Two leads, 7 and 6 mm in diameter, end their moving loop under an aluminium arm on a measuring machine's carriage. We need the piece that holds them there, so that the loop's motion never reaches their plugs.

Measure from the arm's free end, along its flat underside. The 7 mm lead crosses at 17 mm and the 6 mm lead at 9.5 mm, both square to the arm. M3 threads, 8 mm deep, are at 30 and 44 mm. The last 22 mm of the arm are only 12 mm wide, and nothing may stick out beside them.

The leads arrive with their plugs already fitted, and these don't pass through a closed hole. The loop rolls with every stroke, at up to 200 mm/s. One per machine, 60 machines a year.

Because the plugs are already on, the leads must be laid in from the side. The clamp is therefore a bar with two open grooves that the arm's underside closes. Each groove is as wide as its lead but 0.5 mm shallower than its diameter, so tightening the screws squeezes the jacket by that much.

The bar is 47 mm long, 12 wide like the arm's end, and 10 thick, which leaves 3.5 mm of material over the deeper groove. Only 1 mm stands between the grooves; it merely keeps the leads apart.

Both screws sit on the same side of the leads, where the threads are. Their heads are sunk 3 mm.

Sixty small pieces a year don't pay for a mould. Sintered PA12 needs none and is tough. The grooves are rounded only across the leads, though: where these leave the bar, its edges are drawn sharp, and the moving loop would chafe on them. Before the bar is made, the floors of both grooves need a 1 mm radius where they meet its long sides. Towards the 1 mm wall between the grooves it must taper to 0.4 mm, since two full radii don't fit there.

The part in build123d (millimetres):

```python
"""Lead clamp."""

import math
from functools import cache
from typing import NamedTuple
from build123d import *

X_ARM_X = (-28, 42)
X_ARM_LUG = (30, 124)
X_LOOP_Y, LEAD_CLAMP_Y, LEAD_CLAMP_T, LEAD_CLAMP_SCREW_Y = {"carriage": 107, "Z drive": 114.5, "air": 119.5}, (74, 121), 10, (80, 94)
LEADS = {"carriage": (-15.5, 7), "Z drive": (-7.5, 6), "X drive": (0, 6), "Y reader": (7, 4), "air": (14, 6)}  # place under another clamp (not used here), and diameter
CABLE_GRIP = 0.5
CLEAR = {3: 3.4, 4: 4.5, 5: 5.5, 6: 6.6, 8: 9}
CAP_HEAD = {3: (5.5, 2.5), 4: (7, 3), 5: (8.5, 4), 8: (13, 6)}  # ISO 4762: head, key
DRILL_POINT = math.tan(math.radians(31))
EX, EY, EZ = Vector(1, 0, 0), Vector(0, 1, 0), Vector(0, 0, 1)
UP = (Align.CENTER, Align.CENTER, Align.MIN)
CUT = Mode.SUBTRACT


class Bore(NamedTuple):
    """A hole from `at`, drilled `along`. With a pitch it is tapped; sink is a counterbore's diameter and depth."""
    at: Vector
    along: Vector
    d: float
    depth: float
    through: bool = True
    pitch: float = 0
    sink: tuple = (0, 0)
    reamed: bool = False

    @property
    def core(self):
        return round(self.d - self.pitch - 0.2 * self.reamed + 1e-6, 1)

    @property
    def drilled(self):
        return self.depth + (3 * self.pitch + 1.5 * self.reamed) * (not self.through)


def clear(at, along, m, depth, sink=0):
    return Bore(Vector(at), along, CLEAR[m], depth, sink=(CAP_HEAD[m][0] + (1.5 if m % 2 else 1), sink) if sink else (0, 0))


def frame(at, z, x=None):
    return Plane(Vector(at), x_dir=x, z_dir=z).location


def drill(holes):
    for h in holes:
        with Locations(frame(h.at, h.along)):
            Cylinder(h.d / 2, h.depth, align=UP, mode=CUT)
            if h.sink[1]:
                Cylinder(h.sink[0] / 2, h.sink[1], align=UP, mode=CUT)
            if not h.through:
                Cylinder(h.core / 2, h.drilled, align=UP, mode=CUT)
                with Locations((0, 0, h.drilled)):
                    Cone(h.core / 2, 0, h.core / 2 * DRILL_POINT, align=UP, mode=CUT)


def outline(plane, corners):
    """A sketch through corners (u, v), or (u, v, radius) where they are round."""
    with BuildSketch(plane) as sketch:
        Polygon(*[c[:2] for c in corners], align=None)
        for c in corners:
            if len(c) > 2 and c[2] > 0:
                fillet(sketch.vertices().sort_by_distance((*c[:2], 0))[0], c[2])
    return sketch.sketch


def slab(axis, span, corners, mode=Mode.ADD):
    """Extrudes an outline along x (drawn in y, z), y (in x, z) or z (in x, y)."""
    plane, way = {"x": (Plane.YZ.offset(span[0]), EX), "y": (Plane.XZ.offset(-span[0]), EY), "z": (Plane.XY.offset(span[0]), EZ)}[axis]
    extrude(outline(plane, corners), span[1] - span[0], dir=way, mode=mode)


def oblong(u, v, radius=0):
    return [(u[0], v[0], radius), (u[1], v[0], radius), (u[1], v[1], radius), (u[0], v[1], radius)]


def about(size, middle=0):
    return middle - size / 2, middle + size / 2


def lead_groove(at, d):
    return [(at - d / 2, 0), (at + d / 2, 0), (at + d / 2, d - CABLE_GRIP, d / 2 - 0.1), (at - d / 2, d - CABLE_GRIP, d / 2 - 0.1)]


LEAD_CLAMP_SCREWS = [clear((y, 0, LEAD_CLAMP_T), -EZ, 3, LEAD_CLAMP_T, 3) for y in LEAD_CLAMP_SCREW_Y]


@cache
def make_lead_clamp():
    """Holds the carriage's two leads under the drive arm; they are laid in with their plugs on.

    The arm's free end is at x = 124, and its underside at z = 0; z points down, away from the arm.
    """
    width = X_ARM_X[1] - X_ARM_LUG[0]
    with BuildPart() as clamp:
        slab("z", (0, LEAD_CLAMP_T), oblong(LEAD_CLAMP_Y, about(width), 2))
        for name in ("carriage", "Z drive"):
            slab("y", about(width), lead_groove(X_LOOP_Y[name], LEADS[name][1]), CUT)
        drill(LEAD_CLAMP_SCREWS)
    return clamp.part


result = make_lead_clamp()
```
